- A lifelike adult middle finger for a hand that drums on a table: pale, with nail and creases, bent at the knuckle.
- Datum: the lever's pivot axis, 21 mm above the table. The pad rests on the table, the tip about 75 mm ahead.
- Lever inside the finger: a 2.5 mm thick bar on edge, reaching 19 mm ahead. Its top edge is 12 mm above the axis. It is 10 mm deep at 5 mm ahead and 6 mm at its end, and tilts 1 degree nose-up.
- Hubs of 7.5 mm diameter and the lever's eye of 5 mm radius surround the axis and stay clear.
- Neighbouring fingers, from the lever's middle plane: about 10 mm at the root and 11.5 at the knuckle on the thumb side; 10.5 and 13 on the other.
- Motion: drops about 20 mm onto the table, some 50 times a minute.
- Worst load: 8 N at the tip, when the whole piece is lifted by it.
- 25 a year; the shape may change with the customer.

A shape that may change with each order rules out moulds, so the finger is printed solid in resin, standing on its root. Solid also gives it the weight to fall and tap by itself.

The body runs through full ovals, up to 19.5 mm wide at the knuckle and narrowing to 14.5 at the tip, which keeps it clear of both neighbours. The underside is cut flat where it meets the table. The nail is 9.5 mm wide, and the creases are at most 0.25 mm deep.

The root face crosses the lever 5 mm ahead of the pivot and leans 25 degrees. At axis height it is about 8 mm ahead, clear of hubs and eye, while the skin on top runs further back. The socket follows the bar with 0.25 mm of glue all round, and its floor sets the depth. With 14 mm of bar inside, 8 N at the tip presses the resin with about 6 MPa.

The model, in build123d:

```python
"""Middle finger."""

import math
from bisect import bisect
from itertools import accumulate
from build123d import *

SHEET = 2.5
PIVOT_X, PIVOT_Z = -36, 21
END_PLAY = 0.1
LEVER_Y = {"Index": -31.5, "Middle": -13, "Ring": 5.5, "Little": 31.5}
LEVER_REST = {"Index": 4, "Middle": -1, "Ring": -10, "Little": 6}
BAR_W = 10
BAR_RISE = 7
TANG_L, TANG_TIP_W = 19, 6  # the end inside the finger
EYE_R = 5
DIGIT_ROWS = {
    "Index": [(-28, -31.5, 23, 18, 24), (-47, -32.5, 25.5, 18.5, 23), (-56.5, -34, 29, 19, 22), (-63, -34.5, 29.5, 19.5, 21.5),
              (-70, -34.5, 25, 19, 19.5), (-84, -35.5, 15.5, 18, 16), (-92.5, -36.5, 8, 15.5, 14), (-100.5, -37, 2.5, 14.5, 11.5)],
    "Middle": [(-30, -12.5, 26, 17, 20.5), (-52, -13, 30, 17.5, 20), (-63.5, -13.5, 33.5, 18.5, 20), (-70, -13.5, 33.5, 19.5, 21),
               (-78.5, -13.5, 27.5, 19, 19.5), (-94, -13.5, 17.5, 17, 15.5), (-103.5, -13.5, 9, 15.5, 13.5), (-111, -13.5, 1.5, 14.5, 11.5)],
    "Ring": [(-31, 5.5, 27.5, 15.5, 19), (-50.5, 6.5, 30, 16, 18), (-64, 8, 32, 16, 17), (-71, 9, 29.5, 17, 17.5),
             (-80, 10, 23.5, 16.5, 16.5), (-94, 12, 13.5, 17, 15.5), (-102, 14, 7.5, 16, 13.5), (-109, 15.5, 2.5, 14.5, 12)],
    "Little": [(-31, 31.5, 27, 15.5, 18), (-46.5, 32, 29.5, 15.5, 17.5), (-56.5, 33, 30.5, 16, 17), (-62, 33.5, 30, 17, 18),
               (-68.5, 34.5, 25, 16.5, 17), (-81.5, 37.5, 15, 16.5, 16), (-87, 40, 8, 15, 13), (-95, 43.5, 2.5, 13.5, 11.5)],
    "Thumb": [(29.5, -45, 16.5, 26.5, 30), (17.5, -52.5, 20.5, 30, 33.5), (6.5, -59, 20, 29, 30), (-3.5, -65.5, 15, 22, 23.5),
              (-16.5, -70, 11.5, 22.5, 22.5), (-28, -74.5, 9.5, 22, 19.5), (-36, -80, 8.5, 18.5, 15.5), (-44, -86, 6, 14, 12.5)],
}
FULLNESS, TIP_DOME, SECTIONS = 2.25, 7, 24
ROOT_X = {"Index": -38.5, "Middle": -41, "Ring": -42, "Little": -41}  # where the root's face crosses the lever
ROOT_LEAN = 25
NAIL = {"Index": (9.5, 12, 14), "Middle": (9.5, 12.5, 14), "Ring": (10, 13, 18), "Little": (8, 10, 14), "Thumb": (12.5, 15, 12)}  # width, length, roll
NAIL_SINK, NAIL_CURVE_R, NAIL_SLOPE = 0.5, 26, 7
KNUCKLE_ROW = {"Index": 3, "Middle": 3, "Ring": 3, "Little": 3, "Thumb": 4}  # where the skin creases
CREASE_R, CREASE_DEPTH, CREASE_PITCH = 2, 0.15, 2.6
LAST_JOINT_ROW, WRINKLE_DEPTH = 5, 0.05  # finer creases cross each finger's last joint
FOLD_ROLL, FOLD_R, FOLD_DEPTH = 90, 5, 0.25  # the fold down each flank of a bent knuckle
GLUE_GAP = 0.25


def toward(angle):
    """The direction square to the pivot axis that rises by angle from +x."""
    return Vector(math.cos(math.radians(angle)), 0, math.sin(math.radians(angle)))


def runs(rows):
    """How far along the digit each row lies."""
    return [0, *accumulate(math.dist(a[:3], b[:3]) for a, b in zip(rows, rows[1:]))]


def row_at(rows, run):
    """The row at any place along the digit, on a smooth curve through the given ones."""
    marks, last = runs(rows), len(rows) - 1
    k = min(bisect(marks, run) - 1, last - 1)
    step = marks[k + 1] - marks[k]
    t = (run - marks[k]) / step
    around = [(max(i - 1, 0), min(i + 1, last)) for i in (k, k + 1)]
    slopes = [[(v - u) * step / (marks[j] - marks[i]) for u, v in zip(rows[i], rows[j])] for i, j in around]
    return [(1 - t) ** 2 * ((1 + 2 * t) * a + t * p) + t * t * ((3 - 2 * t) * b + (t - 1) * q) for a, b, p, q in zip(rows[k], rows[k + 1], *slopes)]


def station(rows, run):
    """The plane across the digit (Y toward its back, Z toward its tip), with the half width and half depth there."""
    x, y, z, width, depth = row_at(rows, run)
    ahead, behind = (Vector(row_at(rows, r)[:3]) for r in (min(run + 5, runs(rows)[-1]), max(run - 5, 0)))
    along = (ahead - behind).normalized()
    return Plane((x, y, z), Vector(0, 0, 1).cross(along), along), width / 2, depth / 2


def skin(rows):
    """A digit's body, lofted through full ovals and closed by a dome."""
    length = runs(rows)[-1]
    places = [((length - TIP_DOME) * k / SECTIONS, 1) for k in range(SECTIONS + 1)]
    places += [(length - TIP_DOME * (1 - math.sin(a)), math.cos(a)) for a in map(math.radians, (18, 36, 52, 66, 77, 85))]
    full = lambda v: math.copysign(abs(v) ** (2 / FULLNESS), v)
    oval = [(full(math.sin(k * math.pi / 8)), -full(math.cos(k * math.pi / 8))) for k in range(16)]
    with BuildPart() as body:
        for run, size in places:
            plane, half_w, half_d = station(rows, run)
            with BuildSketch(plane):
                with BuildLine():
                    add(Edge.make_spline([Vector(u * half_w * size, v * half_d * size) for u, v in oval], periodic=True, parameters=list(range(17))))
                make_face()
        loft()
    return body.part


def nail_fold(name):
    """What is taken off a fingertip to leave the arched nail inside its fold of skin."""
    rows, (width, length, roll) = DIGIT_ROWS[name], NAIL[name]
    plane, half_w, half_d = station(rows, runs(rows)[-1] - length * 0.72)
    back = plane.y_dir.rotate(Axis((0, 0, 0), plane.z_dir), -roll)
    crown = Plane(plane.origin + back * (half_d - NAIL_SINK), plane.z_dir, back)
    crown = Plane(crown.location * Rotation(0, NAIL_SLOPE, 0))
    arch_r = width * 0.6
    with BuildPart() as fold:
        with BuildSketch(crown.offset(-arch_r * 0.75)):
            with Locations((length * 0.22, 0)):
                RectangleRounded(length * 1.2, width, width * 0.42)
        extrude(amount=arch_r * 2)
        arch = Plane(crown.origin - crown.z_dir * NAIL_CURVE_R, -crown.z_dir, crown.y_dir)
        add(Solid.make_torus(NAIL_CURVE_R - arch_r, arch_r, arch), mode=Mode.SUBTRACT)
    return fold.part


def on_skin(rows, run, roll):
    """The plane at a spot of the skin, roll degrees from the back toward -y: X points into the digit, and Z toward its tip."""
    plane, half_w, half_d = station(rows, run)
    out = plane.y_dir.rotate(Axis((0, 0, 0), plane.z_dir), -roll)
    reach = (abs(out.dot(plane.x_dir) / half_w) ** FULLNESS + abs(out.dot(plane.y_dir) / half_d) ** FULLNESS) ** (-1 / FULLNESS)
    return Plane(plane.origin + out * reach, -out, plane.z_dir)


def crease(rows, run, roll=0, radius=CREASE_R, depth=CREASE_DEPTH):
    """A ring that dips into the skin and runs out to both sides."""
    spot, ring_r = on_skin(rows, run, roll), max(station(rows, run)[1:]) * 1.3 + radius
    return Solid.make_torus(ring_r, radius, spot.shift_origin(spot.origin + spot.x_dir * (depth - radius + ring_r)))


def digit(name):
    """A digit with its nail and creases, where it lies on the table."""
    rows = DIGIT_ROWS[name]
    with BuildPart() as cast:
        add(skin(rows))
        add(nail_fold(name), mode=Mode.SUBTRACT)
        for step in (-1, 0, 1):
            add(crease(rows, runs(rows)[KNUCKLE_ROW[name]] + step * CREASE_PITCH), mode=Mode.SUBTRACT)
        split(bisect_by=Plane.XY)  # the pad is flattened where it meets the table
    return cast.part


def tang_outline():
    """The lever's corners ahead of its eye, as (x, z)."""
    top = BAR_RISE + BAR_W / 2
    return [(0, top), (-TANG_L, top), (-TANG_L, top - TANG_TIP_W), (-EYE_R, top - BAR_W), (0, top - BAR_W)]


name = "Middle"

rows, root = DIGIT_ROWS[name], Plane((ROOT_X[name] - PIVOT_X, 0, BAR_RISE), z_dir=toward(-ROOT_LEAN))
folds = [crease(rows, runs(rows)[KNUCKLE_ROW[name]], way * FOLD_ROLL, FOLD_R, FOLD_DEPTH) for way in (-1, 1)]
folds += [crease(rows, runs(rows)[LAST_JOINT_ROW] - step * CREASE_PITCH, depth=WRINKLE_DEPTH) for step in (0, 1)]
with BuildPart() as part:
    with Locations((-PIVOT_X, -LEVER_Y[name], -PIVOT_Z)):
        add(digit(name))
        add(folds, mode=Mode.SUBTRACT)
    split(bisect_by=root, keep=Keep.BOTTOM)
    with BuildSketch(Plane((0, 0, 0), toward(LEVER_REST[name]), (0, -1, 0))):  # socket
        Polygon(*tang_outline(), align=None)
        offset(amount=GLUE_GAP, kind=Kind.INTERSECTION)
        with Locations((0, BAR_RISE)):
            Rectangle(EYE_R, BAR_W + 2 * GLUE_GAP, align=(Align.MIN, Align.CENTER))
        with Locations((-TANG_L - END_PLAY, BAR_RISE)):  # the socket's floor sets the tang's depth, on a film of glue
            Rectangle(BAR_W, 2 * BAR_W, align=(Align.MAX, Align.CENTER), mode=Mode.SUBTRACT)
    extrude(amount=SHEET / 2 + GLUE_GAP, both=True, mode=Mode.SUBTRACT)

result = part.part
```
